An optical reader looks down at a mirror-bright 25.4 mm rod with dark rings, and this piece holds its optics. The origin is 25.4 mm above the rod's top, with x to the right and z up. A 5 mm lens of 8 mm focal length sits on the z axis, flat face down at z −0.4. The housing offers a 30.2 mm round seat centred at x 5.5, from a glass window at z −7 up to a floor at z 6, which has M2 threads at x 17.5, y −16 and at x −6.5, y 14. A circuit board lies at z 13.5; under it hang a line sensor near x −0.8 and two LEDs at x 9, y ±6.75. An opal diffuser 1 mm thick must light the rod evenly, and no LED light may reach the sensor directly. −40 to 105 °C; 450 a year.

The sensor sees the rod about 2 mm right of its top, where the surface leans 9°. It mirrors what lies near x 10, so the diffuser goes there, at the bottom of a wide light shaft. The shaft starts at x 4.5, and the metal between it and the lens walls the sensor off. A slot 3.2 by 20 mm lets both LEDs shine down.

Under the lens, a 1.2 mm aperture in a web 0.5 mm thick sharpens the image. Above it, a 7 mm tunnel widens into a pocket for the sensor.

At 450 a year, milling from both sides beats paying for a mould. Aluminium 6061-T6 takes black anodising, which swallows stray light.

The body is 30.15 mm, so the housing's seat centres it. It stops 0.5 mm above the window and 0.4 mm below the board. Two ears rest on the floor, placed unevenly so that the carrier fits only one way round.

The model, in build123d:

```python
"""Optics carrier. Holds lens and diffuser between window and board, and walls the line sensor off from the LEDs."""

import math
from build123d import *

M2_CLEAR = 2.4
FIT = 0.05  # a spigot or pilot is this much under its bore
LEAD_IN = 0.5
READER_X = 5.5
FLANGE_T = 6
WINDOW_D = 30
WINDOW_PLAY = 0.2
CARRIER_D, CARRIER_HEAD_D, CARRIER_TOP, CARRIER_BOTTOM = WINDOW_D + WINDOW_PLAY - FIT, 29, 13.1, -6.5
CARRIER_EAR_W, CARRIER_EAR_T, CARRIER_EAR_ROOT_R = 5.4, 2, 2.6
CARRIER_SCREW_AT = [(READER_X + 12, -16), (READER_X - 12, 14)]  # they fit one way round only
LENS_D = 5
LENS_Z = -0.4
LENS_PLAY = 0.1
APERTURE_D, APERTURE_T, APERTURE_GAP, APERTURE_ROOM_D = 1.2, 0.5, 1, 3
TUNNEL_D, TUNNEL_Z = 7, 2
CHIP_X, CHIP_ROOM_W, CHIP_ROOM_L, CHIP_ROOM_Z, CHIP_ROOM_R = -0.8, 12.4, 11.6, 10.5, 1.6
LIGHT_X = 9
LED_SLOT_W = 3.2
LED_SLOT_L = 20
SHAFT_D, SHAFT_X, SHAFT_R, SHAFT_TOP = 26.8, 4.5, 3.2, 9.5  # the light spreads in this shaft, walled off from the sensor
DIFFUSER_T, DIFFUSER_LAP, DIFFUSER_PLAY = 1, 0.4, 0.15
STANDING = (Align.CENTER, Align.CENTER, Align.MIN)
HANGING = (Align.CENTER, Align.CENTER, Align.MAX)
UP = Rot(0, 0, 0)
DOWN = Rot(180, 0, 0)


def facing(way, *points):
    return Locations(*[Pos(*point) * way for point in points])


def boss(d, length):
    Cylinder(d / 2, length, align=STANDING)


def hole(d, depth):
    Cylinder(d / 2, depth, align=HANGING, mode=Mode.SUBTRACT)


def carrier_outline(root=CARRIER_EAR_ROOT_R):
    """The carrier with its two ears, from above."""
    with BuildSketch() as outline:
        with Locations((READER_X, 0)):
            Circle(CARRIER_HEAD_D / 2)
        for x, y in CARRIER_SCREW_AT:
            SlotCenterPoint(((READER_X + x) / 2, y / 2), (x, y), CARRIER_EAR_W)
        if root:
            fillet([v for v in outline.vertices() if abs(math.hypot(v.X - READER_X, v.Y) - CARRIER_HEAD_D / 2) < FIT and abs(v.Y) > CARRIER_EAR_W], root)
    return outline.sketch


def shaft_outline(grow=0):
    """The light shaft from above: what lies right of the lens in a circle about the window's middle."""
    with BuildSketch() as outline:
        with Locations((READER_X, 0)):
            Circle(SHAFT_D / 2 + grow)
        with Locations((SHAFT_X - grow, 0)):
            Rectangle(SHAFT_D, 2 * SHAFT_D, align=(Align.MAX, Align.CENTER), mode=Mode.SUBTRACT)
        fillet(outline.vertices().group_by(Axis.X)[0], SHAFT_R + grow)
    return outline.sketch


outline, shaft, diffuser_seat = carrier_outline(), shaft_outline(), shaft_outline(DIFFUSER_LAP + DIFFUSER_PLAY)
with BuildPart() as carrier:
    with Locations((READER_X, 0, CARRIER_BOTTOM)):
        boss(CARRIER_D, FLANGE_T - CARRIER_BOTTOM)
        boss(CARRIER_HEAD_D, CARRIER_TOP - CARRIER_BOTTOM)
    chamfer(carrier.edges().sort_by(Axis.Z)[0], LEAD_IN)
    extrude(outline.moved(Pos(0, 0, FLANGE_T)), amount=CARRIER_EAR_T)
    with facing(UP, *[(x, y, FLANGE_T + CARRIER_EAR_T) for x, y in CARRIER_SCREW_AT]):
        hole(M2_CLEAR, CARRIER_EAR_T)
    with BuildSketch(Plane.XY.offset(CARRIER_TOP)):
        with Locations((CHIP_X, 0)):
            RectangleRounded(CHIP_ROOM_W, CHIP_ROOM_L, CHIP_ROOM_R)
    extrude(amount=CHIP_ROOM_Z - CARRIER_TOP, mode=Mode.SUBTRACT)
    with facing(UP, (0, 0, CARRIER_TOP)):  # the light's way up to the line sensor
        hole(TUNNEL_D, CARRIER_TOP - TUNNEL_Z)
        hole(LENS_D + LENS_PLAY, CARRIER_TOP - LENS_Z)
        hole(APERTURE_ROOM_D, CARRIER_TOP - LENS_Z + APERTURE_GAP)
        hole(APERTURE_D, CARRIER_TOP - CARRIER_BOTTOM)
    with facing(DOWN, (0, 0, CARRIER_BOTTOM)):
        hole(LENS_D + LENS_PLAY, LENS_Z - APERTURE_GAP - APERTURE_T - CARRIER_BOTTOM)
    with BuildSketch(Plane.XY.offset(CARRIER_TOP)):  # its way down from the LEDs
        with Locations((LIGHT_X, 0)):
            SlotOverall(LED_SLOT_L, LED_SLOT_W, rotation=90)
    extrude(amount=SHAFT_TOP - CARRIER_TOP, mode=Mode.SUBTRACT)
    extrude(shaft.moved(Pos(0, 0, CARRIER_BOTTOM)), amount=SHAFT_TOP - CARRIER_BOTTOM, mode=Mode.SUBTRACT)
    extrude(diffuser_seat.moved(Pos(0, 0, CARRIER_BOTTOM)), amount=DIFFUSER_T, mode=Mode.SUBTRACT)

result = carrier.part
```
